An aluminium camera fork turns endlessly in its housing, at about 6 rpm, in water with grit. A sprung PTFE seal, 53 x 57.5 x 3.4 mm, stands still in the housing, and the fork needs a running surface for it that grit doesn't score.

Datum is the fork's shoulder. Behind it the fork has a plain seat of 50.006 mm diameter. A bearing's inner ring sits on the same seat, and its face should rest 6.5 mm from the shoulder, located by this part. The seal lies from 1.9 to 5.3 mm, and is pushed on from the bearing's side. A fixed ring of 53.3 mm bore surrounds the last millimetre before the bearing.

No water may pass underneath. 150 a year.

Aluminium would soon wear under a sprung lip with grit in it, so the running surface is a separate ring of 420 stainless, hardened. It is turned and bored with stock, then ground inside and out, because hardening distorts so thin a ring.

Ground, it measures 53 mm outside and 50.04 mm inside, a wall of 1.5 mm. The bore leaves 0.03 mm over the seat for retaining compound, which both holds the ring and closes the path underneath.

It is 6.5 mm long, filling the space between shoulder and bearing, so it also sets the bearing's place.

The seal arrives from the bearing's side. There the outside starts at 52.2 mm and rises to 53 mm over 1 mm, a slope of about 22 degrees that opens the lip without cutting it. The slope ends before the seal's own zone, which is all cylindrical.

The model, in FreeCAD:

```python
"""Seal sleeve. The hardened track of the rotate seal, drawn as ground; stock, here 0, is what turning leaves on each diameter for grinding.

z runs from the bearing's face, at 52.5, to the fork's shoulder, at 59.
"""

import FreeCAD as App
import Part
from FreeCAD import Vector

BOND = 0.02  # play for retaining compound
BEARINGS = {"6001": (12, 28, 8), "6800": (10, 19, 5), "6901": (12, 24, 6), "706": (6, 17, 6), "6710": (50, 62, 6), "MR128": (8, 12, 3.5)}
ROTATE_SEAL = (53, 57.5, 3.4)  # sprung PTFE lips that drag 0.15 N m
DRUM_BACK = 40.5
BACKUP_T = 1
FORK_BACK = 59

DRUM_FRONT = DRUM_BACK + 2 * BEARINGS["6710"][2]
stock = 0

land = ROTATE_SEAL[0] + stock
bore = BEARINGS["6710"][0] + 2 * BOND - stock
cone_end = DRUM_FRONT + BACKUP_T * (1 + stock / 0.8)

cone = Part.makeCone((ROTATE_SEAL[0] - 0.8) / 2, land / 2, cone_end - DRUM_FRONT, Vector(0, 0, DRUM_FRONT))
track = Part.makeCylinder(land / 2, FORK_BACK - cone_end, Vector(0, 0, cone_end))
hole = Part.makeCylinder(bore / 2, FORK_BACK - DRUM_FRONT + 2, Vector(0, 0, DRUM_FRONT - 1))
sleeve = cone.fuse(track).removeSplitter().cut(hole).removeSplitter()

result = sleeve
Part.show(result)
```
